This is the rear service cover of an egg-shaped robot body, 136 mm across. Sizes are from the centre line at the shelf, with y to the rear.

- Closes the front cover's edge at y 26 up to z 160, and its two slots forward to y 0: 42 wide at the neck, 72 wide below z 20.
- Held by four 2.9 × 16 screws at x ±43, z 52 and x ±48, z 108. They pass the frame, whose rear face is y 23, and need 13 mm beyond that face.
- Rocker switch: rim 21 × 15, cut-out 19.2 × 13, panel 0.8 to 2.5 thick, centred at y 55.5, z 52, facing 15° upward; pressed with 8 N.
- Speaker: cone 34 across, axis at z 92, front rim at y 58.5. Sound leaves here.
- Supply plug: axis at x 0, z 35.1. The boards behind need air.
- Fits round two parts on the centre line: the neck tower, 35 across and set up to 0.5 forward or back, and the base plate, 66 across under a 70 mm rim whose underside is z 3.3.
- 50 a year, painted to match the front.

The openings for switch, speaker and supply are all in this cover, so the front needs none. Sintered PA12 gives the posts, recess and slots without tooling, built upright like the cover it meets. The wall is 2 mm, with a 0.3 mm gap to the front cover. The hole round the neck tower is 36.4 mm, which leaves 0.2 mm when the tower is set fully back. The one round the base plate is 66.4 mm, also 0.2 mm clear, and its edge lies under the plate's rim.

Four 9 mm posts reach in to the frame. Each has a 3 mm floor under the screw head, so a 16 mm screw passes 3 mm of floor and leaves 13 mm beyond. The 6.2 mm bores let a driver in from behind.

The switch sits in a 23 × 17 mm recess whose floor is 2 mm, within its snap range. The grille has six slots of 2.5 mm in a 36 mm circle, about 450 mm², or half the cone's area. A collar behind it stops 0.3 mm short of the speaker's rim and leads the sound out. The plug gets a 12 mm hole, with three air slots on either side.

The model, in build123d:

```python
"""Back shell. Service cover with the speaker's grille, switch and inlet."""

import functools
from build123d import *

WALL = 2  # sintered shells
FIT = 0.2  # between sintered faces that slip together
FAR = 200  # reach of cutting bodies
UP, DOWN = (Align.CENTER, Align.CENTER, Align.MIN), (Align.CENTER, Align.CENTER, Align.MAX)
CLEAR = {2: 2.3, 2.2: 2.5, 2.5: 2.7, 2.9: 3.2, 3: 3.4}  # screw: its clearance hole
PCB_T = 1.6
EGG = [(35.6, 0.8), (39, 2.2), (44.3, 7), (50.6, 18), (58.7, 40), (65.4, 70), (68, 100), (65.9, 130), (58.8, 152), (48.9, 167), (35.2, 176), (14, 181.3)]  # radius, height
BACK_Y, BACK_TOP, BACK_CORNER, BACK_SEAM = 26, 160, 14, 0.3  # parting of the back shell
NECK_TONGUE, BASE_TONGUE, BASE_TONGUE_TOP = 42, 72, 20  # the back shell fills the slots that the chassis enters by
SHELL_SCREWS = [(side * x, z) for x, z in ((43, 52), (48, 108)) for side in (1, -1)]
POST_D = 9
POST_FLOOR = 3
POST_BORE = 6.2
VENT_W, VENT_CORNER, VENT_PITCH = 2.5, 0.8, 5.5  # all slots
SWITCH_Y, SWITCH_Z, SWITCH_LEAN = 55.5, 52, 15
INLET_HOLE, INLET_VENT_X = 12, 16
SPEAKER_Y = 56.5
SPEAKER_Z = 92
SPEAKER_RIM = 2
GRILLE_D, GRILLE_SLOTS, GRILLE_GAP = 36, 6, 0.3  # open by half of the cone's area
BASE_D = 66
FOOT_T = 1
BASE_T = 3.5
BALLAST_Z = FOOT_T + BASE_T
SPINE_Y = 20
SPINE_T = 3
SPINE_BACK = SPINE_Y + SPINE_T
INLET_Z = 27
TOWER_D = 35
TOWER_TOP = 182.4
MESH_TRAVEL = 0.5  # the neck tower is set up to this far forward or back
SWITCH_L = 21  # rim length, in front of the panel
SWITCH_W = 15  # rim width
SWITCH_CUT_L = 19.2  # cut-out length
SWITCH_CUT_W = 13  # cut-out width
JACK_AXIS = 6.5  # the plug's axis above the board


def facing_back(y, z=0, x=0):
    return Plane((x, y, z), x_dir=(-1, 0, 0), z_dir=(0, 1, 0))


SPEAKER = facing_back(SPEAKER_Y, SPEAKER_Z).location
SWITCH = facing_back(SWITCH_Y, SWITCH_Z).location * Rot(-SWITCH_LEAN, 0, 0)


def block(x=(-FAR, FAR), y=(-FAR, FAR), z=(-FAR, FAR)):
    (x0, x1), (y0, y1), (z0, z1) = sorted(x), sorted(y), sorted(z)
    return Solid.make_box(x1 - x0, y1 - y0, z1 - z0, Plane((x0, y0, z0)))


@functools.cache
def egg(inset=0):
    """The body's outer shape, or what lies so far under it."""
    skin = Edge.make_spline([Vector(0, r, z) for r, z in EGG])
    points = [skin @ t + (skin % t).rotate(Axis.X, 90) * inset for t in (k / 48 for k in range(49))]
    with BuildPart() as body:
        with BuildSketch(Plane.YZ):
            with BuildLine():
                curve = Spline([(p.Y, p.Z) for p in points])
                Polyline(curve @ 1, (0, points[-1].Z), (0, points[0].Z), curve @ 0)
            make_face()
        revolve(axis=Axis.Z)
    return body.part.rotate(Axis.Z, 125)


def back_side(gap=0):
    """All that belongs to the back shell."""
    with BuildPart() as side:
        with BuildSketch(Plane.YZ):
            with Locations((BACK_Y + gap, BACK_TOP - gap)):
                RectangleRounded(FAR, FAR, BACK_CORNER - gap, align=(Align.MIN, Align.MAX))
        extrude(amount=FAR / 2, both=True)
        add(block((gap - NECK_TONGUE / 2, NECK_TONGUE / 2 - gap), (gap, FAR), (BACK_TOP - BACK_CORNER, FAR)))
        add(block((gap - BASE_TONGUE / 2, BASE_TONGUE / 2 - gap), (gap, FAR), (-10, BASE_TONGUE_TOP - gap)))
    return side.part


@functools.cache
def body_wall():
    with BuildPart() as wall:
        add(egg())
        add(egg(WALL), mode=Mode.SUBTRACT)
        Cylinder(BASE_D / 2 + FIT, 2 * BALLAST_Z, mode=Mode.SUBTRACT)
        with Locations((0, 0, TOWER_TOP)):
            Cylinder(TOWER_D / 2 + MESH_TRAVEL + FIT, 20, mode=Mode.SUBTRACT)
    return wall.part


with BuildPart() as inside:
    with Locations(*[facing_back(SPINE_BACK, z, x) for x, z in SHELL_SCREWS]):
        Cylinder(POST_D / 2, 40, align=UP)
    with Locations(SWITCH * Pos(0, 0, -WALL)):
        Box(SWITCH_L + 2 + 2 * WALL, SWITCH_W + 2 + 2 * WALL, 20, align=UP)
    with BuildSketch(Plane(SPEAKER).offset(SPEAKER_RIM + GRILLE_GAP)):  # collar that leads the sound to the grille
        Circle(GRILLE_D / 2 + WALL)
        Circle(GRILLE_D / 2 + FIT, mode=Mode.SUBTRACT)
    extrude(amount=20)
    add(egg(WALL / 2), mode=Mode.INTERSECT)
with BuildPart() as shell:
    add(body_wall())
    add(back_side(BACK_SEAM), mode=Mode.INTERSECT)
    add(inside.part)
    with Locations(*[facing_back(SPINE_BACK + POST_FLOOR, z, x) for x, z in SHELL_SCREWS]):
        Cylinder(POST_BORE / 2, 40, align=UP, mode=Mode.SUBTRACT)
        Cylinder(CLEAR[2.9] / 2, POST_FLOOR, align=DOWN, mode=Mode.SUBTRACT)
    with BuildSketch(Plane(SWITCH)):
        RectangleRounded(SWITCH_L + 2, SWITCH_W + 2, 2)
    extrude(amount=20, mode=Mode.SUBTRACT)
    with Locations(SWITCH):
        Box(SWITCH_CUT_L + FIT, SWITCH_CUT_W, 2 * WALL + 1, mode=Mode.SUBTRACT)
    with BuildSketch(Plane(SPEAKER)):  # grille
        with GridLocations(0, VENT_PITCH, 1, GRILLE_SLOTS):
            Rectangle(GRILLE_D + 1, VENT_W)
        Circle(GRILLE_D / 2, mode=Mode.INTERSECT)
    extrude(amount=20, mode=Mode.SUBTRACT)
    with BuildSketch(facing_back(BACK_Y + 20, INLET_Z + PCB_T + JACK_AXIS)):  # the inlet, with air slots beside it
        Circle(INLET_HOLE / 2)
        with Locations((0, -VENT_PITCH / 2)):
            with GridLocations(2 * INLET_VENT_X, VENT_PITCH, 2, 3):
                RectangleRounded(INLET_HOLE, VENT_W, VENT_CORNER)
    extrude(amount=30, mode=Mode.SUBTRACT)

result = shell.part
```
